A delivery drone's battery is lowered between two frame plates onto a socket that nobody can see. This part seats and guides it. Datum: top of the lower plate, z = 0, at the pack's centre.

- Pack: 216 x 116 x 68 mm, corners R5, 3.4 kg; seated, its base is at z = 4.
- Its contacts first touch with the base at z = 16. They float 1 mm each way.
- At the end x = -108 the pack's plug juts out 21 mm, 32 mm wide, with its underside 14 mm above the base. It comes down on the socket, which stands 18 mm high outside the tray, at x = -129 to -113.
- Upper plate: z = 40 to 41.5, with an opening of 220.6 x 120.6 mm and, for the plug, a notch 40 mm wide out to x = -132.
- Four M3 screws at (±100, ±48) go down through the lower plate; the pack sits over their heads.
- With the pack out, a hand reaches down between x = -89 and -7.
- Straps hold the pack down; a hard landing (3 g) presses it on its seat with 100 N.
- 100 a year.

The pack has to be centred before its contacts meet, so the guiding is done high up. Four corner guides rise through the upper plate and hold the pack from z = 42, which is 26 mm before first contact. Above that they flare by 3.5 mm a side to catch it. Play is 0.5 mm a side, half of what the contacts can float.

Between the corners the wall is only 7 mm high. The floor is cut back to a rim, four screw pads and one 6 mm bar at x = 62, which leaves the hand's way open. Screw heads are sunk into the pads over 1.2 mm of nylon, so the pack never rests on them.

The tray is printed in PA12 powder, which needs no mould for 100 a year.

The part in FreeCAD (millimetres):

```python
"""Battery tray."""

import FreeCAD as App
import Part
from FreeCAD import Vector

ARM_Z = 427  # midway between the plates; this and the three heights from it count from the ground, the tray itself from the lower plate's top
CLEAR = {2: 2.4, 2.5: 2.9, 3: 3.4, 4: 4.5}  # clearance holes, ISO 273
UPPER_T = 1.52
FRAME_GAP = 40
FRAME_Z = ARM_Z - FRAME_GAP / 2  # top of the lower plate
UPPER_Z = ARM_Z + FRAME_GAP / 2  # underside of the upper plate
DECK_Z = UPPER_Z + UPPER_T
TUB_COLUMN = (100, 48)
BATTERY = (216, 116, 68)
TRAY_T, TRAY_WALL, TRAY_H, TRAY_RIM, TRAY_PLAY, TRAY_BAR_X, TRAY_SEAT = 4, 1.5, 7, 8, 0.5, 62, 1.2
GUIDE_L = 14
GUIDE_FLARE = 3.5
GUIDE_MOUTH = 8
UP = Vector(0, 0, 1)
BOTH = (-1, 1)
FAR = 400  # longer than any cut


def four(x, y):
    return [(i * x, j * y) for i in BOTH for j in BOTH]


def rounded_rectangle(length, width, radius, z=0):
    """A closed wire, centred on the z axis."""
    x, y = length / 2 - radius, width / 2 - radius
    centres = ((x, y), (-x, y), (-x, -y), (x, -y))
    sides = ((1, 0), (0, 1), (-1, 0), (0, -1))
    edges = []
    for i, (cx, cy) in enumerate(centres):
        edges.append(Part.makeCircle(radius, Vector(cx, cy, z), UP, 90 * i, 90 * (i + 1)))
        dx, dy = sides[(i + 1) % 4]
        nx, ny = centres[(i + 1) % 4]
        start = Vector(cx + radius * dx, cy + radius * dy, z)
        end = Vector(nx + radius * dx, ny + radius * dy, z)
        edges.append(Part.makeLine(start, end))
    return Part.Wire(edges)


def rounded_block(length, width, radius, height):
    return Part.Face(rounded_rectangle(length, width, radius)).extrude(Vector(0, 0, height))


def bores(points, z, d, depth):
    """Round cutters that run down from z."""
    return [Part.makeCylinder(d / 2, depth, Vector(x, y, z - depth)) for x, y in points]


def through(points, d):
    return bores(points, FAR, d, 2 * FAR)


def make_battery_tray():
    length, width = (size + 2 * TRAY_PLAY for size in BATTERY[:2])
    throat = DECK_Z - FRAME_Z + 0.5

    def funnel(wall, foot):
        sections = [
            rounded_rectangle(length + 2 * more, width + 2 * more, 5 + more, z)
            for z, more in ((foot, wall), (throat, wall), (throat + GUIDE_MOUTH, wall + GUIDE_FLARE))
        ]
        return Part.makeLoft(sections, True, True)

    tray = funnel(TRAY_WALL, 0).cut(funnel(0, TRAY_T))

    # only the corner guides rise above the wall
    gap_x, gap_y = length - 2 * GUIDE_L, width - 2 * GUIDE_L
    tray = tray.cut(Part.makeBox(gap_x, FAR, FAR, Vector(-gap_x / 2, -FAR / 2, TRAY_H)))
    tray = tray.cut(Part.makeBox(FAR, gap_y, FAR, Vector(-FAR / 2, -gap_y / 2, TRAY_H)))

    # floor opening, less the crossbar and the screw pads
    opening = rounded_block(length - TRAY_RIM, width - TRAY_RIM, 4, TRAY_T)
    opening = opening.cut(Part.makeBox(6, width, TRAY_T, Vector(TRAY_BAR_X - 3, -width / 2, 0)))
    pad = rounded_block(16, 18, 5, TRAY_T)
    for x, y in four(TUB_COLUMN[0] + 3, TUB_COLUMN[1] + 4):
        opening = opening.cut(pad.translated(Vector(x, y, 0)))
    tray = tray.cut(opening)

    screws = four(*TUB_COLUMN)
    for cutter in through(screws, CLEAR[3]) + bores(screws, TRAY_T, 6.4, TRAY_T - TRAY_SEAT):
        tray = tray.cut(cutter)
    return tray.removeSplitter()


result = make_battery_tray()
Part.show(result)
```
